- Sits between two plates of a tricopter and stops both folding arms in their open position, holding them there until a knock frees them.
- Datum: the lower plate's top face is z = 0; x from the centreline, y rearward from the front motor line. The upper plate is at z = 18.
- Arms pivot at x = ±75, y = 24, with their axes at z = 9, and stand open 7° forward of square.
- Each arm's inner end is a 17.4 mm round plug with its face 63 mm from the pivot. A sprung 6.5 mm ball on its axis reaches 66 mm when free, and gives 8 to 18 N over a 1.9 mm stroke.
- M3 screws pass through both plates at (±6.5, 22.6) and (±16, 43.3). The lower plate has spare 3.4 mm holes at (0, 22.6) and (0, 43.3).
- A motor twists its arm with up to 0.19 N m.
- 100 a year.

Two curved flanks, two notches and four posts in one small piece suit powder printing in PA12, with no tooling for 100 a year.

Each flank is an arc of 64.75 mm radius about its pivot. The ball runs on it, pressed in by 1.25 mm of its 1.9 mm stroke. At the open position the plug's side meets a flat face 8.7 mm behind the arm's axis, and the ball drops into a notch. It rests there on a 40° ramp and not on the bottom, so it keeps pushing the plug against the stop. Still pressed by 0.35 mm, it gives about 9.8 N. Times tan 40° and 62 mm this is 0.5 N m, more than the motor's 0.19 N m.

The body is 12.5 mm high, just above the ball's top at 12.25 mm. Four 6 mm posts reach the full 18 mm and set the plates' distance when the screws are tightened. Two tapered pegs drop into the spare holes and hold the block in place during assembly. The middle is hollowed down to a 1.2 mm floor.

The part in build123d (millimetres):

```python
"""Centre block. Stands on the main plate, z = 0. Each flank has an arm's open stop, and the notch on whose ramp its ball presses."""

from math import cos, radians, sin, tan
from build123d import *

M3_CLEAR = 3.4
PIVOT_X = 75
PIVOT_Y = 24
SWEEP = 7
ARM_ROOT = 57
SLEEVE_H = 16
WASHER_T = 1
TRUNNION_L = 2.2
STOP_X, STOP_OFFSET, FRONT_X, FRONT_OFFSET = 16, 12, 6.5, -9.7  # the four screws in the middle, and how far they lie behind the arm's axis
END_D = 17.4
END_L = 6
PLUNGER_COLLAR = (8.5, 1.1)
BALL_D = 6.5
BALL_STROKE = 1.9
BALL_PRESSED = 0.35
BALL_AT = ARM_ROOT + END_L + PLUNGER_COLLAR[1] + BALL_STROKE - BALL_PRESSED - BALL_D / 2
FLANK_R, RAMP, CENTRE_H, CENTRE_BOSS, CENTRE_FLOOR = 64.75, 40, 12.5, 4.2, 1.2  # the block that the balls run on
PLATE_GAP = SLEEVE_H + 2 * WASHER_T
PEG_D = 3
ON_FLOOR = (Align.CENTER, Align.CENTER, Align.MIN)
HANGING = (Align.CENTER, Align.CENTER, Align.MAX)
SIDES = (-1, 1)


def behind_arm(x, offset):
    """The y of a point at x that lies offset behind the axis of the open arm."""
    return PIVOT_Y + (PIVOT_X - x) * tan(radians(SWEEP)) + offset / cos(radians(SWEEP))


STOP_Y, FRONT_Y = behind_arm(STOP_X, STOP_OFFSET), behind_arm(FRONT_X, FRONT_OFFSET)
CENTRE_PEGS = [(0, FRONT_Y), (0, STOP_Y)]


def both(x, y):
    return [(side * x, y) for side in SIDES]


def polar(radius, angle):
    return radius * cos(radians(angle)), radius * sin(radians(angle))


touch = Vector(-BALL_AT, 0) - polar(BALL_D / 2, RAMP)
mouth, bottom = touch + polar(1.5, RAMP - 90), touch + polar(2.8, RAMP + 90)
with BuildSketch() as swept:
    Circle(FLANK_R)
    with Locations((0, END_D / 2)):
        Rectangle(3 * FLANK_R, FLANK_R, align=(Align.CENTER, Align.MIN), mode=Mode.SUBTRACT)
    Polygon(mouth, (mouth.X, BALL_D), (bottom.X, BALL_D / 2), bottom, align=None)
with BuildSketch() as flanks:
    with Locations(Pos(PIVOT_X, PIVOT_Y) * Rot(Z=-SWEEP)):
        add(swept.sketch)
    mirror(about=Plane.YZ)
with BuildPart() as part:
    with BuildSketch():
        with Locations((0, FRONT_Y)):
            SlotCenterToCenter(2 * FRONT_X, 2 * CENTRE_BOSS)
            Rectangle(4 * FRONT_X, STOP_Y - FRONT_Y, align=(Align.CENTER, Align.MIN))
        with Locations((0, STOP_Y)):
            RectangleRounded(2 * (STOP_X + CENTRE_BOSS), 2 * CENTRE_BOSS, 1)
        add(flanks.sketch, mode=Mode.SUBTRACT)
    extrude(amount=CENTRE_H, dir=(0, 0, 1))
    with Locations(*both(FRONT_X, FRONT_Y), *both(STOP_X, STOP_Y)):
        Cylinder(M3_CLEAR / 2 + 1.3, PLATE_GAP, align=ON_FLOOR)
    with BuildSketch(Plane.XY.offset(CENTRE_FLOOR)):
        with Locations((0, (FRONT_Y + STOP_Y) / 2 + 3)):
            RectangleRounded(2 * FRONT_X + 1, STOP_Y - FRONT_Y - 1, 2)
        with Locations((0, STOP_Y + 0.4)):
            RectangleRounded(2 * STOP_X - 7, CENTRE_BOSS + 0.6, 1.5)
        with Locations((0, FRONT_Y + 2)):
            RectangleRounded(FRONT_X, 2 * CENTRE_BOSS + 1, 1.5)
    extrude(amount=PLATE_GAP, mode=Mode.SUBTRACT)
    with Locations(*CENTRE_PEGS):
        Cone(PEG_D / 2 - 0.4, PEG_D / 2 + 0.1, TRUNNION_L, align=HANGING)
    with Locations(*both(FRONT_X, FRONT_Y), *both(STOP_X, STOP_Y)):
        Hole(M3_CLEAR / 2)

result = part.part
```
